This ring closes the front of a robot joint's 100 mm aluminium sleeve and holds the output bearing. Distances run rearward from the sleeve's front face.

- Sleeve: bore 86.5 mm H7 to 8.1 mm deep, with an O-ring in a groove at its mouth; six M3 threads on a 94 mm circle, for screws of class 10.9 tightened to 1.3 N m. A limb clamp slides over the sleeve, so nothing may stand outside 100 mm.
- Bearing: steel outer race 76 mm across, from -0.2 to 7.8 mm.
- Behind the race lies a hard shim, 81 mm across, on a steel gear face at 8.8 mm. It is 0.05 mm too thick on purpose: the ring must give by that much and keep the race clamped.
- A turning nut, 67 mm across, lies from -2.7 to -0.2 mm.
- A 58 × 65 × 3 mm shaft seal sits in front.
- Load: 2,000 N radial. Temperature: to 70 °C.
- 5,000 a year.

The ring has to centre the bearing, act as its clamping spring and carry the seal. I die-cast it in A380 and turn the fits.

The spigot is 86.45 mm, 0.05 mm under the sleeve's bore. It stops 0.2 mm short of the gear face, so that the clamping force goes through the shim. A 20 degree ramp at its end lets the O-ring slide on.

The bearing seat is 75.96 mm. Aluminium outgrows steel by 76 × 10⁻⁵ × 50 = 0.038 mm up to 70 °C, so 0.04 mm of press just keeps it closed. In front of the race a web 6.6 mm thick, with a 70 mm bore, forms the shoulder, flexes as the rim is drawn down, and clears the nut's rim by 1.5 mm. The seal stops on a 0.8 mm lip, which clears the nut's front by 0.3 mm.

Six notches, 2 mm deep, sink low screw heads flush with the 4.7 mm rim. Drawing the rim down takes about 12 kN; the six screws give 6 × 1.3 / (0.2 × 0.003) = 13,000 N.

The model, in build123d:

```python
"""Front ring. z runs rearward from the rim's front face, 4.7 mm in front of the sleeve's front face."""

import math
from build123d import *

BEARING_PRESS = 0.04  # the main bearing's seat stays closed up to 70 C
SPIGOT_PLAY = 0.05  # 0.03 is left once the main bearing is pressed in
EDGE = 0.3  # broken edge
LEAD = 0.5  # lead-in chamfer
RAMP_L = 1.4  # length of a lead-in that rubber slides over: 20 degrees
CAST_FILLET = 0.8
M3_CLEAR = 3.4
HOUSING_D = 100  # the limb's split clamp grips the sleeve on this diameter from z = 10 to 55, with 15 kN round it
RIM_T = 4.7
LAND_H = 2.1
LAND_D = 77.6
LAND_FOOT_D = 87
LAND_STEP = 0.3
DIMPLE_D, DIMPLE_DEPTH, DIMPLE_CIRCLE = 2.5, 0.4, 74.4
FRONT_SCREWS, FRONT_CIRCLE, FRONT_START = 6, 94, 30
NOTCH_W, NOTCH_R = 6.4, 1
LOW_HEAD_H = 2
SEAL_OD, SEAL_W = 65, 3
MAIN_OD = 76
MAIN_B = 8
MAIN_Z = 4.5
MAIN_BACK_Z = MAIN_Z + MAIN_B
SHIM_GAP = 1
SHIM_SEAT_D = 81.2
OUTER_SHOULDER_D = 70
SEAL_LIP_D, SEAL_LIP_T = 62, 0.8  # the shoulder that the seal stops on
RING_GEAR_Z = MAIN_BACK_Z + SHIM_GAP
SPIGOT_D = 86.5
SPIGOT_END_Z, SHIM_SEAT_Z = RING_GEAR_Z - 0.2, MAIN_BACK_Z - 0.3  # both stay clear, so that the bearing is clamped
DOWN = (Align.CENTER, Align.CENTER, Align.MAX)


def facing_front(z):
    """A face at z that looks toward the output."""
    return Plane((0, 0, z), x_dir=(1, 0, 0), z_dir=(0, 0, -1))


def section(points, cast_corners=()):
    with BuildSketch(Plane.XZ) as sketch:
        with BuildLine():
            Polyline(*points, close=True)
        make_face()
        if cast_corners:
            fillet([sketch.vertices().sort_by_distance(corner)[0] for corner in cast_corners], CAST_FILLET)
    return sketch.sketch


def hole(d, depth, sink=0):
    """Sinks a hole at each active location, with a 90 degree countersink of that diameter."""
    Cylinder(d / 2, depth, align=DOWN, mode=Mode.SUBTRACT)
    if sink:
        Cone(d / 2, sink / 2, (sink - d) / 2, align=DOWN, mode=Mode.SUBTRACT)


RING_FACE = [(LAND_D / 2, -LAND_H), (LAND_FOOT_D / 2, -LAND_STEP), (LAND_FOOT_D / 2, 0), (HOUSING_D / 2, 0), (HOUSING_D / 2, RIM_T)]
SPIGOT_R, BEARING_SEAT_R = (SPIGOT_D - SPIGOT_PLAY) / 2, (MAIN_OD - BEARING_PRESS) / 2
RING_SPIGOT = [(SPIGOT_R - LEAD, SPIGOT_END_Z), (SPIGOT_R, SPIGOT_END_Z - RAMP_L), (SPIGOT_R, RIM_T)]
SEAL_STOP_Z = SEAL_W - LAND_H
RING_BEARING_BORE = [
    (SHIM_SEAT_D / 2, SPIGOT_END_Z), (SHIM_SEAT_D / 2, SHIM_SEAT_Z), (BEARING_SEAT_R + EDGE, SHIM_SEAT_Z), (BEARING_SEAT_R, SHIM_SEAT_Z - LEAD),
    (BEARING_SEAT_R, MAIN_Z), (OUTER_SHOULDER_D / 2, MAIN_Z), (OUTER_SHOULDER_D / 2, SEAL_STOP_Z + SEAL_LIP_T), (SEAL_LIP_D / 2, SEAL_STOP_Z + SEAL_LIP_T)]
RING_SEAL_BORE = [(SEAL_OD / 2 + 0.15, -LAND_H), (SEAL_OD / 2, LEAD - LAND_H), (SEAL_OD / 2, SEAL_STOP_Z), (SEAL_LIP_D / 2, SEAL_STOP_Z)]


def notched_rim():
    """The rim's outline, with a round-lipped notch for each screw head."""
    with BuildSketch() as rim:
        Circle(HOUSING_D / 2)
        with PolarLocations(FRONT_CIRCLE / 2 + NOTCH_W / 2, FRONT_SCREWS, FRONT_START):
            SlotCenterToCenter(NOTCH_W, NOTCH_W, mode=Mode.SUBTRACT)
        fillet([v for v in rim.vertices() if math.hypot(v.X, v.Y) > HOUSING_D / 2 - 0.01 and abs(v.Y) > 0.01], NOTCH_R)
    return rim.sketch


with BuildPart() as ring:
    revolve(section([*RING_FACE, *RING_SPIGOT[::-1], *RING_BEARING_BORE, *RING_SEAL_BORE[::-1]]), Axis.Z)
    with BuildSketch():
        Circle(HOUSING_D / 2 + 1)
        add(notched_rim(), mode=Mode.SUBTRACT)
    extrude(amount=LOW_HEAD_H, mode=Mode.SUBTRACT)
    with Locations(facing_front(0)), PolarLocations(FRONT_CIRCLE / 2, FRONT_SCREWS, FRONT_START):
        hole(M3_CLEAR, RIM_T)
    with Locations(facing_front(-LAND_H)), PolarLocations(DIMPLE_CIRCLE / 2, FRONT_SCREWS, FRONT_START):
        hole(DIMPLE_D, DIMPLE_DEPTH)

result = ring.part
```
